We need a hinged centrifuge lid's outer cover, 2,000 a year. Datum: x from centre, y rearward from the chamber's axis, z above the deck.

- Body walls: y -189 and 196 at the deck, leaning 1.5° away from the lid; sides 187 mm from centre, leaning in 1°. Continue the roof: z 51 at centre, 46 at x ±152, 23 at the sides in front; 69, 56, 48 behind.
- A steel plate, top z 20.5, takes 4.2 mm tapping screws at x ±135, y -145 and 125.
- Hinge axis: y 170, z 46, opening 80°, 27 mm from the wall behind. Hinge parts pass out rearward within x ±95, up to z 56.
- Kerbs 36 mm wide and 4 mm high cross under the front edge at x ±115.
- A sight glass on the chamber's axis has a 37.6 mm neck above a shoulder at z 52.

The open lid's front edge may take 100 N; it is wiped with ethanol.

The shape has to continue the body's crowned roof, which suits a moulding: PC-ABS, 3 mm thick, with drafted sides.

Left square, the rear lower corners would lie 47.5 mm from the hinge axis, which is only 46 mm above the deck. I cut the heel up by 3.6 mm, and it passes with nearly 2 mm to spare. The top rear edge would reach 28.4 mm and strike the wall at 27; rounded to 6 mm, it reaches 26.

The rear wall is open round the hinge, and the front rim has notches over the kerbs. Their sides lean, so that the mould shuts on them.

Four posts reach down to the plate. A 100 N push at the front edge loads the front pair with 100 x 311 / 270 = 115 N, or 58 N a screw.

A dish 7 mm deep leads to a 38 mm hole, whose rim rests on the sight glass.

CAD program (CadQuery, mm):

```python
"""Lid skin. The origin lies 60 mm behind the chamber's axis and 225 mm below the deck."""

from math import degrees, radians, tan
import cadquery as cq

SIDES = (-1, 1)
WIDTH = 380
WALL, SHEET, DRAFT = 3, 2, tan(radians(1))
SEAM = 40
DECK = 225
CREASE, EDGE_R = 152, 2
COVE_R, CREASE_R = WALL / 2, 10  # inside corners of the covers
ROOF = [(-321, 270, 267, 236), (-246, 276, 271, 245), (-60, 287, 277, 261), (135, 294, 281, 272), (321, 288, 279, 270)]  # y; z of crown, crease, side
LID_FRONT, LID_REAR, LID_RIM = -246, 128, DECK + 2
SIGHT_D, DISH_D, SIGHT_Z = 38, 66, 280
PLATE = DECK + 18.5
LID_SCREWS = [(s * 135, y) for s in SIDES for y in (-205, 65)]
HINGE_Y = 110
HINGE_Z = 271
EAR_X = 88.5
ARM_T = 5
STRIKER_SLOT, KERB = (30, 11.8), 4  # slot in the deck for the lid's catch, and the height of the kerb round it
HOOK_X = 115
AXIS_Y = -60


def hull(inset):
    """Drafted side walls under a crowned roof with bevelled shoulders."""
    half = WIDTH / 2 + 1
    ribs = []
    for y, crown, crease, side in ROOF:
        rib = (
            cq.Workplane("XZ", origin=(0, y, 0))
            .moveTo(-CREASE, crease - inset)
            .threePointArc((0, crown - inset), (CREASE, crease - inset))
            .lineTo(half, side - 1.3 * inset)
            .lineTo(half, 0)
            .lineTo(-half, 0)
            .lineTo(-half, side - 1.3 * inset)
            .close()
        )
        wire = rib.val()
        if inset == WALL:
            wire = wire.fillet2D(CREASE_R, rib.vertices(">Z").vals())
        ribs.append(wire)
    low, high = WIDTH / 2 - inset * (1 - DRAFT), WIDTH / 2 - inset - 260 * DRAFT
    walls = (
        cq.Workplane("XZ")
        .polyline([(-low, SEAM - inset), (low, SEAM - inset), (high, SEAM + 260), (-high, SEAM + 260)])
        .close()
        .extrude(400, both=True)
    )
    return cq.Workplane(obj=cq.Solid.makeLoft(ribs)).intersect(walls)


def brink(body, y):
    """The edges in which the roof meets a wall that runs across at y."""
    return body.edges().filter(
        lambda e: abs(e.positionAt(0.5).y - y) < 3 and e.positionAt(0.5).z > DECK + 15 and abs(e.tangentAt(0.5).x) > 0.5
    )


def corners_above(body, z):
    """The edges above z in which two faces meet at over 45 degrees."""
    normals = {}
    for face in body.faces().vals():
        for e in face.Edges():
            middle = e.positionAt(0.5)
            if e.Length() > 1 and middle.z > z:
                normals.setdefault(e, []).append(face.normalAt(middle))
    return body.newObject([e for e, n in normals.items() if degrees(n[0].getAngle(n[-1])) > 45])


def lid_body(inset):
    low, lean = LID_RIM - inset, 80 * DRAFT
    ends = (
        cq.Workplane("YZ")
        .polyline([(LID_FRONT + inset, low), (LID_REAR - inset, low), (LID_REAR - inset - lean, low + 80), (LID_FRONT + inset + lean, low + 80)])
        .close()
        .extrude(WIDTH, both=True)
    )
    body = hull(inset).intersect(ends)
    body = brink(body, LID_REAR - inset).fillet(6 - inset)
    if inset < 1:
        body = brink(body, LID_FRONT).fillet(2.5 - inset)
        body = (
            body.edges()
            .filter(lambda e: abs(e.positionAt(0.5).x) > CREASE + 1 and e.positionAt(0.5).z > LID_RIM + 1 and e.Length() > 200)
            .fillet(EDGE_R - inset)
        )
    if inset == WALL:
        body = corners_above(body, LID_RIM).fillet(COVE_R)
    dish = cq.Solid.makeCone(
        SIGHT_D / 2 + 1 + inset / 4, DISH_D - SIGHT_D / 2 + inset / 4, 14, cq.Vector(0, AXIS_Y, SIGHT_Z - inset), cq.Vector(0, 0, 1)
    )
    return body.cut(cq.Workplane(obj=dish))


def lid_reliefs():
    """Room in the skirt for the hinge and the kerbs; the mould shuts on their leaning sides."""
    relief = [(170, LID_RIM - 1), (168, 252), (EAR_X + ARM_T + 5, 252), (EAR_X + ARM_T + 3, HINGE_Z + 11.5)]
    hinge = (
        cq.Workplane("XZ", origin=(0, LID_REAR - 5, 0))
        .polyline(relief + [(-x, z) for x, z in reversed(relief)])
        .close()
        .extrude(-40)
    )
    kerbs = cq.Sketch().push([(s * HOOK_X, LID_RIM) for s in SIDES]).trapezoid(STRIKER_SLOT[0] + 12, 2 * KERB - 2, 80)
    return hinge.union(cq.Workplane("XZ", origin=(0, LID_FRONT + 5, 0)).placeSketch(kerbs).extrude(40))


core = lid_body(WALL)
boss = (
    cq.Workplane("XZ")
    .polyline([(1.8, 0), (4.2, 0), (4.6, 45), (1.4, 45)])
    .close()
    .revolve(360, (0, 0, 0), (0, 1, 0))
)
for x, y in LID_SCREWS:  # bosses
    core = core.cut(boss.translate((x, y, PLATE + SHEET)))

sight = cq.Workplane("XY", origin=(0, AXIS_Y, SIGHT_Z)).circle(SIGHT_D / 2).extrude(2 * WALL, both=True)

heel = (  # the heel clears the deck as the lid swings
    cq.Workplane("YZ")
    .polyline([(HINGE_Y, LID_RIM), (LID_REAR + 2, LID_RIM - 1), (LID_REAR + 2, LID_RIM + 4)])
    .close()
    .extrude(WIDTH, both=True)
)

result = lid_body(0).cut(core).cut(sight).cut(lid_reliefs()).cut(heel)
```
